This jet sets how much petrol a small engine receives under load, and service shops exchange it. On the flow bench it must pass 1.5 mL/s at 3 kPa. It screws upward into an aluminium tower, M7 × 0.75, with 3.5 mm of thread between the mouth and the foot of a brass tube that it must clamp; the foot is 6.1 mm across with a 2.4 mm bore. The only way in is from below, through a 7.1 mm bore. Fuel arrives by 2 mm cross holes centred 1.8 mm below the thread's mouth, and a bolt's end lies 3.1 mm below it. The fuel may hold 10 % ethanol. Production needs 200,000 yearly.

Petrol at 3 kPa runs at √(2 × 3000 / 740) = 2.85 m/s. With a flow coefficient of 0.75, 1.5 mL/s needs 0.70 mm², so the orifice is 0.95 mm.

Brass is the material: it holds a clean edge, resists fuel, and is turned, threaded and drilled from bar. A change of calibration needs only another drill.

The length is 4.5 mm. It fills the 3.5 mm of thread and leaves 1 mm below the mouth, clear of the bolt. A 2.2 mm bore takes up the lower 2.5 mm, so the fine drill cuts only 2 mm. The flat upper end bears on the tube's foot.

A screwdriver slot 1.2 mm wide and deep crosses the lower end, the one that can be reached. Both ends have 0.5 mm chamfers to start the thread and protect it.

The model, in OpenSCAD:

```openscad
// Main jet. M7 x 0.75.

$fn = 96;

MAIN_JET_D = 7;
MAIN_JET_LENGTH = 4.5;
MAIN_JET_ORIFICE = 0.95;
SLOT = [1.2, 1.2]; // width, depth

CHAMFER = 0.5;
CBORE_D = 2.2;
CBORE_DEPTH = 2.5;

eps = 0.01;

module blank() {
    r = MAIN_JET_D / 2;

    difference() {
        rotate_extrude()
            polygon([
                [0, 0],
                [r - CHAMFER, 0],
                [r, CHAMFER],
                [r, MAIN_JET_LENGTH - CHAMFER],
                [r - CHAMFER, MAIN_JET_LENGTH],
                [0, MAIN_JET_LENGTH]
            ]);

        translate([0, 0, -eps])
            cylinder(d = MAIN_JET_ORIFICE, h = MAIN_JET_LENGTH + 2 * eps);

        translate([0, 0, -eps])
            cylinder(d = CBORE_D, h = CBORE_DEPTH + eps);
    }
}

difference() {
    blank();
    cube([10, SLOT[0], 2 * SLOT[1]], center = true);
}
```
